A vacuum lifter holds panes with round pads. This part closes the gap between a pad's rigid plate and the glass. Heights are from the glass.

The plate is an aluminium disc of 244 mm. Its rim runs from 12 to 25 mm. Round the edge is a groove from 16 to 21 mm, with a floor diameter of 234 mm. Under its middle is a rubber mat of 188 mm with its face at 5 mm, so the pad comes down 5 mm before the mat meets the glass. The next pad's centre is 420 mm away.

At -60 kPa each pad must pull at least 3.9 kN, and the pumps go down to -85 kPa. The seal has to meet the glass before the plate does, and give way as the pad is drawn down. A fitter must be able to change it on site without tools or glue. It sees rain, dust and 0 to 40 °C. Each lifter has ten pads and a spare, so we need 2,200 a year. One mould is budgeted.

The pull sets the diameter: 3.9 kN at 60 kPa needs 0.065 m², a circle of 288 mm. I make the lip 300 mm outside and 3 mm wide, so it seals on 294 mm and pulls 4.07 kN.

From the lip a skirt slopes up and in to a thick bead round the plate's edge. The skirt is about 7.6 mm thick halfway and tapers towards the 3 mm lip, so the lip gives first and follows the glass.

A tongue on the inside holds the seal in the groove. It is 5.7 mm thick in a 5 mm groove, a squeeze of 12%, which seals without glue. Its tip stops 1.3 mm short of the groove's floor, which leaves the rubber room to spread.

At 2,200 a year a two-part mould pays. It parts at the lip and at the tongue, and the nitrile rubber stretches off the core.

The model, in build123d:

```python
"""Pad seal."""

from build123d import *

PAD_D = 300
PAD_PLATE_D = 244
RIM_UNDER = 12
GROOVE_UNDER = 16
GROOVE_TOP = 21
TONGUE_D, TONGUE_SQUEEZE = 236.6, 0.35  # the seal's tongue is squeezed 12% between the groove's sides
BEAD_D, BEAD_TOP, SKIRT_TOP, LIP = 266, 28, 18, 3
TONGUE_UNDER, TONGUE_TOP = GROOVE_UNDER - TONGUE_SQUEEZE, GROOVE_TOP + TONGUE_SQUEEZE
SEAL_INSIDE = [(PAD_PLATE_D / 2, BEAD_TOP - 2), (PAD_PLATE_D / 2, TONGUE_TOP), (TONGUE_D / 2, TONGUE_TOP), (TONGUE_D / 2, TONGUE_UNDER),
               (PAD_PLATE_D / 2, TONGUE_UNDER), (PAD_PLATE_D / 2, RIM_UNDER), (BEAD_D / 2 - 3, RIM_UNDER - 1), (PAD_D / 2 - LIP, 0), (PAD_D / 2, 0)]

inner, bead, lip = PAD_PLATE_D / 2, BEAD_D / 2, PAD_D / 2
with BuildPart() as seal:
    with BuildSketch(Plane.XZ):
        with BuildLine():
            Polyline(*SEAL_INSIDE, (lip, LIP))
            ThreePointArc((lip, LIP), ((lip + bead) / 2 + 1, (LIP + SKIRT_TOP) / 2 + 1.5), (bead, SKIRT_TOP))
            Line((bead, SKIRT_TOP), (bead, BEAD_TOP - 5))
            RadiusArc((bead, BEAD_TOP - 5), (bead - 5, BEAD_TOP), -5)
            Line((bead - 5, BEAD_TOP), (inner + 2, BEAD_TOP))
            RadiusArc((inner + 2, BEAD_TOP), SEAL_INSIDE[0], -2)
        make_face()
    revolve(axis=Axis.Z)

result = seal.part
```
